- Supports the inner end of a pool robot's half roller on a fixed axle.
- Axle: stainless, 8 mm. Distances run along it from the robot's mid-plane.
- A fixed web fills the first 2.3 mm.
- Roller tube: starts at 7 mm; bore 42.8 mm, outside 47.6 mm. Its end has two opposite notches, 5.5 wide and 6 deep, and a groove 0.6 deep inside, 7.5 from the end.
- A rubber sleeve, 55 mm over its body, also starts at 7 mm and must not creep inward.
- A foam core fills the tube from 21.2 mm on.
- Load 26 N, 58 rpm, both ways, in gritty, chlorinated water without grease.
- It must stay in the tube without screws or glue.
- 80,000 a year.

Running wet on stainless without grease points to acetal, which is also springy enough for snaps. At 80,000 a year it is moulded complete.

The bore is 18.5 mm long, from 2.5 to 21 mm, and so uses nearly all the room between web and foam. Spread over all of it, the load presses with 26 / (8 × 18.5) = 0.18 MPa. Draft makes the bore narrowest at the end near the web, so a new hub bears there first: on 2 mm that is 26 / (8 × 2) = 1.6 MPa, still low for acetal at 24 mm/s. The play of 0.24 mm on the diameter, which draft widens to about 0.6 mm, lets water through.

A 3 mm flange of 66 mm diameter stops the sleeve. Behind it, a thin spigot enters the tube by 12 mm. Two barbs, 18 mm wide, stand 0.5 mm beyond the tube's bore and snap into the groove. Two keys, 5 mm wide, enter the notches, so the hub turns with the tube and runs on the axle.

A slide behind each barb frees it from the mould.

The model, in FreeCAD:

```python
"""Inner hub."""

import math
import FreeCAD as App
import Part
from FreeCAD import Vector

LEAST_DRAFT = 0.6
LEAD_IN = 0.5
AXLE_D = 8
HUB_FLANGE = (4, 7)
TUBE = (7, 152)
TUBE_R, TUBE_WALL, KEY = 23.8, 2.4, 5
BARB, BARB_AT, BARB_WIDTH = 0.5, 7.5, 18  # the barbs snap into a groove so far inside the tube


def tan(degrees):
    return math.tan(math.radians(degrees))


def drafted(x0, x1, y0, y1, z, height, draft):
    """An oblong raised from z, narrowing as it rises."""
    inset = height * tan(draft)
    # a wedge narrows along y, so it is stood up about X
    wedge = Part.makeWedge(x0, z, -y1, -y1 + inset, x0 + inset, x1, z + height, -y0, -y0 - inset, x1 - inset)
    return wedge.rotated(Vector(0, 0, 0), Vector(1, 0, 0), 90)


def turned(*points):
    """Points (radius, z) revolved about Z."""
    corners = [Vector(r, 0, z) for r, z in points]
    face = Part.Face(Part.makePolygon([*corners, corners[0]]))
    return face.revolve(Vector(0, 0, 0), Vector(0, 0, 1), 360)


def brick(x0, x1, y0, y1, z0, z1):
    return Part.makeBox(x1 - x0, y1 - y0, z1 - z0, Vector(x0, y0, z0))


def tube_radius(z):
    """The roller tube's outside, which grows outward by its draft."""
    return TUBE_R + (z - TUBE[0]) * tan(LEAST_DRAFT)


def bead(z):
    """A barbed ring inside the tube's end at z. Both flanks are ramps, so that the groove strips off its core."""
    r, at = tube_radius(z + BARB_AT) - TUBE_WALL, z + BARB_AT
    return turned((r - 1, at - 1 - BARB), (r + BARB, at), (r + BARB, at + 0.6), (r - 1, at + 3.2))


def barbs(z):
    """Two stretches of that ring, between the keys."""
    return bead(z).common(brick(-BARB_WIDTH / 2, BARB_WIDTH / 2, -40, 40, 0, 200)).Solids


z0, z1 = HUB_FLANGE
seat, bore = tube_radius(z1) - TUBE_WALL, AXLE_D / 2 + 0.12
hub = turned((bore + LEAD_IN, z0 - 1.5), (bore + 2.5, z0 - 1.5), (bore + 2.6, z0), (32, z0), (33, z0 + 1), (33, z1), (seat, z1), (seat - 0.15, z1 + 12), (seat - 2.1, z1 + 12), (seat - 2.4, z1), (bore + 2.6, z1), (bore + 2.4, z1 + 14), (bore + 0.17, z1 + 14), (bore, z0 - 1))
key = drafted(seat - 1, seat + 2.2, -KEY / 2, KEY / 2, z1, 5.5, 2)
keys = [key, key.rotated(Vector(0, 0, 0), Vector(0, 0, 1), 180)]

result = hub.multiFuse(barbs(z1) + keys).removeSplitter()
Part.show(result)
```
